In a valve actuator's planetary gear, this part gathers the torque of three planets and hands it to an output shaft. All distances run forward from a plane 0.1 mm ahead of the planets: their 4 mm dowels stand 11.4 mm from the axis, two bearings of 10 mm bore and 12.9 mm inner ring lie from 6.5 to 16.5 mm, the motor's 5 mm shaft reaches in to 12 mm, and the output shaft's square socket, 6.05 mm across flats and 7 mm deep, starts at 20.3 mm. Fixed metal begins 3.5 mm ahead of the plane outside a 16 mm bore, which is 17.2 mm wide from the bearings to 17.8 mm and 12.4 mm wide beyond, and the ring gear's teeth leave 35.2 mm across; the part stalls at 1.92 Nm at the end of every switch, a million times, and 2,000 are needed a year.

Stalling a million times calls for a tough steel, so the carrier is turned from 42CrMo4, with the bearing seat ground and the square milled.

A 30 x 3 mm disc takes the three dowels in holes 0.02 mm under size. Each dowel carries 1.92 / (3 × 0.0114) = 56 N. The disc stops 0.5 mm short of the fixed metal.

A 12.4 mm shoulder meets the rear bearing at 6.5 mm. It stays within the 12.9 mm inner ring, so it cannot rub on the outer one. A groove at 16.5 mm takes a circlip that holds the shaft the other way.

The square is 6 mm across and 7 mm long, with its corners turned to 8 mm. Its stress at stall is 1920 / (0.208 × 6³) = 43 MPa.

A 5.4 mm hole, 12.7 mm deep, clears the motor's shaft and guides it during assembly, before the gears mesh.

The part in CadQuery (millimetres):

```python
"""Carrier, built toward +Z (forward) from its disc's rear face, which is the brief's plane.

Names that end in _X are stations from the housing's front face, 19 mm ahead of that plane."""

from math import radians, tan
import cadquery as cq

BREAK, LEAD_IN = 0.3, 0.5  # edge break, lead-in chamfer
MODULE = 0.4
SUN_TEETH = 24
PLANET_TEETH = 33
PLANETS = 3
ORBIT_R = MODULE * (SUN_TEETH + PLANET_TEETH) / 2
PLANET_PIN_D = 4
PRESS = 0.02
MOTOR_X = -27
MOTOR_SHAFT_L = 20
LIP_L = 2.5
BEARING_BORE = 10
BEARING_L = 5
BEARINGS_X = -(LIP_L + 2 * BEARING_L)  # side by side, ring against ring
GROOVE_W = 1.1
SHAFT_GROOVE_D = 9.6
CARRIER_X, CARRIER_D, CARRIER_T, SHOULDER_D = -19, 30, 3, 12.4
SQUARE, SQUARE_L, SQUARE_CORNER_D = 6, 7, 8
SHAFT_POCKET_D = 5.4  # guides the motor's shaft before the sun meets the planets
SHAFT_POCKET_L = MOTOR_X + MOTOR_SHAFT_L + 0.7 - CARRIER_X


def barrel(d, z0, z1, edge=BREAK):
    """The outline of a cylinder with both edges chamfered; a negative edge makes it a bore."""
    return [(d - 2 * edge, z0), (d, z0 + abs(edge)), (d, z1 - abs(edge)), (d - 2 * edge, z1)]


def point_length(d, angle=118):
    return d / 2 / tan(radians(angle / 2))


JOURNAL_FROM, JOURNAL_TO, SQUARE_FROM = BEARINGS_X - CARRIER_X, -LIP_L - CARRIER_X, -CARRIER_X
CARRIER_L, CARRIER_JOURNAL_D = SQUARE_FROM + SQUARE_L, BEARING_BORE + 0.005  # k5, ground
CARRIER_OUTSIDE = [
    *barrel(CARRIER_D, 0, CARRIER_T),
    (SHOULDER_D, CARRIER_T),
    (SHOULDER_D, JOURNAL_FROM),
    (CARRIER_JOURNAL_D, JOURNAL_FROM),
    (CARRIER_JOURNAL_D, JOURNAL_TO),
    (SHAFT_GROOVE_D, JOURNAL_TO),
    (SHAFT_GROOVE_D, JOURNAL_TO + GROOVE_W),
    (CARRIER_JOURNAL_D, JOURNAL_TO + GROOVE_W),
    (CARRIER_JOURNAL_D, SQUARE_FROM - BREAK),
    (CARRIER_JOURNAL_D - 2 * BREAK, SQUARE_FROM),
    (SQUARE_CORNER_D, SQUARE_FROM),
    (SQUARE_CORNER_D, CARRIER_L - 1),
    (SQUARE_CORNER_D - 2, CARRIER_L),
]
SHAFT_POCKET = [
    (SHAFT_POCKET_D + 2 * LEAD_IN, 0),
    (SHAFT_POCKET_D, LEAD_IN),
    (SHAFT_POCKET_D, SHAFT_POCKET_L),
    (0, SHAFT_POCKET_L + point_length(SHAFT_POCKET_D, 140)),
]

# turned outside and shaft pocket
section = [(d / 2, z) for d, z in [*CARRIER_OUTSIDE, (0, CARRIER_L), *SHAFT_POCKET[::-1]]]
carrier = cq.Workplane("XZ").polyline(section).close().revolve(360, (0, 0), (0, 1))

# flats of the square
around_square = (
    cq.Workplane("XY", origin=(0, 0, SQUARE_FROM))
    .circle(SHOULDER_D / 2)
    .rect(SQUARE, SQUARE)
    .extrude(SQUARE_L)
)
carrier = carrier.cut(around_square)

# the pins are pressed down flush, onto a flat anvil
rear = cq.Workplane(cq.Plane(origin=(0, 0, 0), xDir=(1, 0, 0), normal=(0, 0, -1)))
carrier = (
    carrier.copyWorkplane(rear)
    .polarArray(ORBIT_R, 0, 360, PLANETS)
    .cskHole(PLANET_PIN_D - PRESS, PLANET_PIN_D - PRESS + 0.4, 90)
)

result = carrier
```
